- Needed: 400,000 a year, two for each folding warning triangle. The same piece serves as left and right side bar and holds a reflector.
- Datum: bar's middle, back face z = 0, front +z. The foot pivot is at x = +197, the tip fastener at x = −197.
- Reflector: acrylic, round-ended, 426.4 × 32.4 × 3.5 mm, with 12.6 mm holes at both points. It stands on a skirt 1.2 mm wide round its edge and round both holes. Its back must stay dry. A gate stub 8 mm wide, up to 0.5 mm proud, sits at mid-length on either long edge.
- Foot: turns on a 5.8 mm rivet shoulder, which allows 5.5 mm for the bar. A spring squeezes it there with 112 N, on either face.
- Tip: a press stud with a 4 mm stem grips 6 mm. On the left bar, a 0.3 mm film with a 9 mm hole hangs behind the tip, under the stud's 14 mm head, and must not be pinched.
- The tip has to spring 5 mm while it is being fastened. Rain, hot storage.

The bar needs a rigid foot, a sealed pocket and a tip that doesn't pinch the film. Black ABS, injection-moulded, gives all three in one shot with cored holes.

The tray is 36 mm wide and 5.5 mm thick, with 1.5 mm floor and rims. At each end a 12 mm post rises to the front face through the reflector's hole, so the rivet and the stud squeeze solid ABS and not the reflector. The foot's hole is 6 mm, the tip's 4.2 mm.

Behind the tip stands a collar 8 mm across and 0.5 mm high. It makes up the stud's 6 mm grip and holds the stud's head off the 0.3 mm film.

Ridges 0.3 mm high round the rim and posts melt in welding and seal the pocket. Recesses 0.4 mm deep inside both rims, plus 0.3 mm of play, clear the gate stub. Springing the tip 5 mm strains the bar only about 0.03 %.

CAD program (CadQuery, mm):

```python
"""Side backing."""

import cadquery as cq

SPAN = 394  # pivot to pivot
BAR_W, BAR_T = 36, 5.5
RIM, RIM_R = 1.5, 0.5
FLOOR, FLOOR_R, DRAFT = 1.5, 0.4, 1
PIVOT_HOLE, RIVET_HOLE = 6, 4.2
BOSS_D = 12  # passes through the lens, bears the rivet's squeeze and is the pivot's friction face
COLLAR_D, COLLAR_H = 8, 0.5  # behind a side bar's tip; the film hangs on it, clear of the snap's clinch
WELD_RIDGE = 0.3  # energy director, drawn unmelted: the weld lets the lens sink by as much
TIP, FOOT = PIVOTS = [(-SPAN / 2, 0), (SPAN / 2, 0)]
LENS_PLAY = 0.3
LENS_W = BAR_W - 2 * (RIM + LENS_PLAY)
LENS_HOLE = BOSS_D + 2 * LENS_PLAY
SKIRT = 1.2
GATE_W = 8  # in the middle of one long edge
POCKET_W, POCKET_DEPTH, POCKET_R = GATE_W + 1, 0.4, 3  # inside each rim of a tray: clears the gate's vestige


def turned(profile):
    """A body of revolution about z, from (radius, z) corners."""
    return cq.Workplane("XZ").polyline(profile).close().revolve(360, (0, 0, 0), (0, 1, 0))


def plain_tray():
    floor = cq.Workplane("XY", origin=(0, 0, FLOOR))
    pocket = (
        cq.Sketch()
        .rect(POCKET_W + 2 * POCKET_R, BAR_W - 2 * (RIM - POCKET_DEPTH))
        .vertices()
        .fillet(POCKET_R)
    )
    pockets = (
        cq.Workplane("XY", origin=(0, 0, FLOOR))
        .placeSketch(pocket)
        .extrude(BAR_T, taper=-DRAFT)
        .faces("<Z")
        .edges()
        .fillet(FLOOR_R)
    )
    cavity = floor.slot2D(SPAN + BAR_W - 2 * RIM, BAR_W - 2 * RIM).extrude(BAR_T, taper=-DRAFT, combine=False)
    bosses = (
        cq.Workplane("XY", origin=(0, 0, FLOOR))
        .pushPoints(PIVOTS)
        .circle(BOSS_D / 2)
        .extrude(BAR_T - FLOOR, taper=DRAFT)
    )
    tray = (
        cq.Workplane("XY")
        .slot2D(SPAN + BAR_W, BAR_W)
        .extrude(BAR_T, taper=DRAFT)
        .faces(">Z")
        .edges()
        .fillet(RIM_R)
        .cut(cavity)
        .union(bosses)
        .edges()
        .filter(lambda e: abs(e.Center().z - FLOOR) < 0.01)
        .fillet(FLOOR_R)
        .cut(pockets)
    )
    # Weld ridges run inside the rim and round both bosses, under the reflector's skirt, so that its back stays dry.
    r = (LENS_W - SKIRT) / 2
    seam = (
        cq.Workplane("XY", origin=(0, 0, FLOOR))
        .moveTo(-SPAN / 2, r)
        .lineTo(SPAN / 2, r)
        .threePointArc((SPAN / 2 + r, 0), (SPAN / 2, -r))
        .lineTo(-SPAN / 2, -r)
        .threePointArc((-SPAN / 2 - r, 0), (-SPAN / 2, r))
        .close()
    )
    tray = tray.union(
        cq.Workplane("YZ", origin=(-SPAN / 2, r, FLOOR)).polygon(4, 2 * WELD_RIDGE).sweep(seam)
    )
    ring = (LENS_HOLE + SKIRT) / 2
    ridge = turned([(ring - WELD_RIDGE, 0), (ring + WELD_RIDGE, 0), (ring, WELD_RIDGE)])
    for x, y in PIVOTS:
        tray = tray.union(ridge.translate((x, y, FLOOR)))
    return tray


backing = plain_tray().union(
    cq.Workplane("XY").pushPoints([TIP]).circle(COLLAR_D / 2).extrude(-COLLAR_H)
)
for end, d in ((TIP, RIVET_HOLE), (FOOT, PIVOT_HOLE)):
    backing = backing.cut(
        cq.Workplane("XY").pushPoints([end]).circle(d / 2).extrude(2 * BAR_T, both=True)
    )

result = backing
```
